A flat case under each rotor motor of a drone holds the potted speed controller. Its cover is also the motor's seat.

Origin on the motor's axis, z 0 on the case's rim. The case spans x -84 to 42 and is 65 mm wide, corners cut by 4 mm at the far end and 5 mm at the other. M3 threads: x -75, y ±27. The motor seats at z 3, held by four M4 screws that rise through the case at x ±16, y ±27.7. Its lowest bearing, 28 mm across, ends flush with the seat and must not drop out; a 15 mm washer turns below it. Three sleeved plugs, 6.45 mm across, pass at x -42, y 0 and ±8.5. Three 10 mm capacitors at x -69, y 0 and ±11 rise to z 11. The spinning bell has a 52 mm radius from z 12.5 up.

Lift is 160 N, torque 9 N m. Rain and dust. 400 a year.

The motor clamps down through this cover, so it has to be flat and must not creep. I mill it from 6061-T6. A plastic cover would relax under the four M4 screws.

The plate is 3 mm thick, which sets the motor's height. A 24 mm hole in the middle leaves a 2 mm rim under the bearing's outer ring, so the bearing can't drop out, while the 15 mm washer turns freely inside.

The capacitors stand higher than the plate, so a hood covers them, 28 x 44 mm with 2.5 mm walls. Inside it is 12.5 mm high, 1.5 mm above the capacitors. Its near wall ends at x -55, 3 mm from the spinning bell. The top edges are chamfered. The pocket's 3.1 mm corners suit a 6 mm cutter.

Three 6.5 mm holes guide the plugs' sleeves. The two M3 screws beside the hood hold the cover on when the motor is off.

CAD program (FreeCAD, mm):

```python
"""Case lid. The case's rim, z 0 in the brief, lies at z = 44 here."""

import math
import FreeCAD as App
import Part
from FreeCAD import Vector

LID_Z = 44
MOTOR_Z = 47
STACK_R = 32
STACK_SCREWS = [(STACK_R * math.cos(math.radians(a)), STACK_R * math.sin(math.radians(a))) for a in (60, 120, 240, 300)]
CASE_X = (-84, 42)
CASE_W = 65
LID_SCREWS = [(-75, -27), (-75, 27)]
HOOD_X, HOOD_W, HOOD_Z, HOOD_WALL = (-83, -55), 44, 59, 2.5
PHASE_HOLES = [(-42, y) for y in (-8.5, 0, 8.5)]
PHASE_HOLE = 6.5
BEARING_D = 28
CLEAR = {2: 2.4, 2.5: 2.9, 3: 3.4, 4: 4.5, 5: 5.5, 6: 6.6}


def outline(*corners):
    """A face through corners (x, y)."""
    points = [Vector(x, y, 0) for x, y in corners]
    return Part.Face(Part.makePolygon(points + points[:1]))


def window(x0, x1, y0, y1, radius, z0, z1):
    """A block from z0 to z1 with rounded upright edges."""
    block = Part.makeBox(x1 - x0, y1 - y0, z1 - z0, Vector(x0, y0, z0))
    upright = [e for e in block.Edges if abs(e.Vertexes[0].Z - e.Vertexes[1].Z) > 0.01]
    return block.makeFillet(radius, upright)


def prism(face, z0, z1):
    return face.translated(Vector(0, 0, z0)).extrude(Vector(0, 0, z1 - z0))


def holes(z, places, d, depth):
    """Drills at the places, from z downwards."""
    return [Part.makeCylinder(d / 2, depth, Vector(px, py, z - depth)) for px, py in places]


def case_outline():
    (x0, x1), y = CASE_X, CASE_W / 2
    return outline((x0, 4 - y), (x0 + 4, -y), (x1 - 5, -y), (x1, 5 - y), (x1, y - 5), (x1 - 5, y), (x0 + 4, y), (x0, y - 4))


(x0, x1), y = HOOD_X, HOOD_W / 2
lid = prism(case_outline(), LID_Z, MOTOR_Z)
hood = window(x0, x1, -y, y, 5, MOTOR_Z, HOOD_Z)
hood = hood.makeChamfer(HOOD_WALL, [e for e in hood.Edges if e.CenterOfMass.z > HOOD_Z - 0.01])
lid = lid.fuse(hood).removeSplitter()

cuts = [window(x0 + HOOD_WALL, x1 - HOOD_WALL, HOOD_WALL - y, y - HOOD_WALL, 3.1, LID_Z, HOOD_Z - HOOD_WALL)]  # room for the capacitors
cuts += holes(MOTOR_Z, [(0, 0)], BEARING_D - 4, 3)  # its rim keeps the bearings in
cuts += holes(MOTOR_Z, STACK_SCREWS, CLEAR[4], 3)
cuts += holes(MOTOR_Z, PHASE_HOLES, PHASE_HOLE, 3)
cuts += holes(MOTOR_Z, LID_SCREWS, CLEAR[3], 3)

result = lid.cut(cuts).removeSplitter()
Part.show(result)
```
